Two hooks lock the lid of our centrifuge, one near each side. A single shaft has to join them and make them move as one: the spring pulls on the left hook, while the motor's cam pushes on the right.

Dimensions are from the middle of the shaft, the same to both sides:
- The frame carries it in plain 8.2 mm holes in 2 mm sheet, from 126.3 to 128.3 mm.
- A loose spacer, 3 mm wide, follows outside the sheet.
- Each hook is 3 mm thick, with its inner face at 131.5 mm. Its hole is Ø8.1 with two flats 6.1 mm apart. The hooks are fitted from the ends once the shaft is in the frame, and must then sit tight.

The shaft turns by 22° at each opening and closing. I estimate the torque between the hooks at 600 N·mm at most. The lid can pull each hook up with 31 N. The hooks' tips are 33 mm from the axis and should stay in step within 1.5 mm.

Plan for 3,000 a year.

Twist matters more than strength here, because one hook is driven through the shaft by the other. At Ø8 and 263 mm between the hooks, 600 N·mm twists it by 600 × 263 / (77,000 × 402) = 0.005 rad. That is 0.17 mm at the hooks' tips. The 0.05 mm of play at each flat can add 0.6 mm per hook, which still keeps them within the 1.5 allowed.

I turn it from 8 mm bar in 303 stainless, which cuts well and needs no coating that would wear in the frame's holes. The bar's full diameter runs in the 8.2 mm holes, so there are no separate journals.

At each end two milled flats, 6 mm apart, carry the torque into the hook. Both pairs are in line, which sets the hooks at the same angle. The flats begin 131.5 mm from the middle, and their shoulders locate the hooks.

The flats are 2.8 mm long and the hook is 3 mm thick. A washer under an M3 screw therefore presses on the hook and not on the end of the shaft. The thread in each end is 8 mm deep, with a pilot hole to 11 mm.

CAD program (OpenSCAD, mm):

```openscad
// Lock shaft.

$fn = 96;

HOOK_X = 133;
HOOK_T = 3;
LOCK_SHAFT_D = 8;
LOCK_SHAFT_AF = 6;
LOCK_SHAFT_ENDS = [HOOK_X - HOOK_T / 2, HOOK_X + HOOK_T / 2 - 0.2];
LOCK_SHAFT_TAP = [[3, 8], [2.5, 11]];  // [diameter, depth]

eps = 0.01;

shoulder = LOCK_SHAFT_ENDS[0];
end = LOCK_SHAFT_ENDS[1];

// What the two flats of the double D take off the round shaft.
module flats() {
    difference() {
        square(2 * LOCK_SHAFT_D, center = true);
        square([LOCK_SHAFT_AF, 3 * LOCK_SHAFT_D], center = true);
    }
}

// Flats and stepped tap hole of the upper end.
module end_cuts() {
    translate([0, 0, shoulder])
        linear_extrude(end - shoulder + eps)
            flats();
    for (tap = LOCK_SHAFT_TAP)
        translate([0, 0, end - tap[1]])
            cylinder(d = tap[0], h = tap[1] + eps);
}

difference() {
    cylinder(d = LOCK_SHAFT_D, h = 2 * end, center = true);
    end_cuts();
    mirror([0, 0, 1]) end_cuts();
}
```
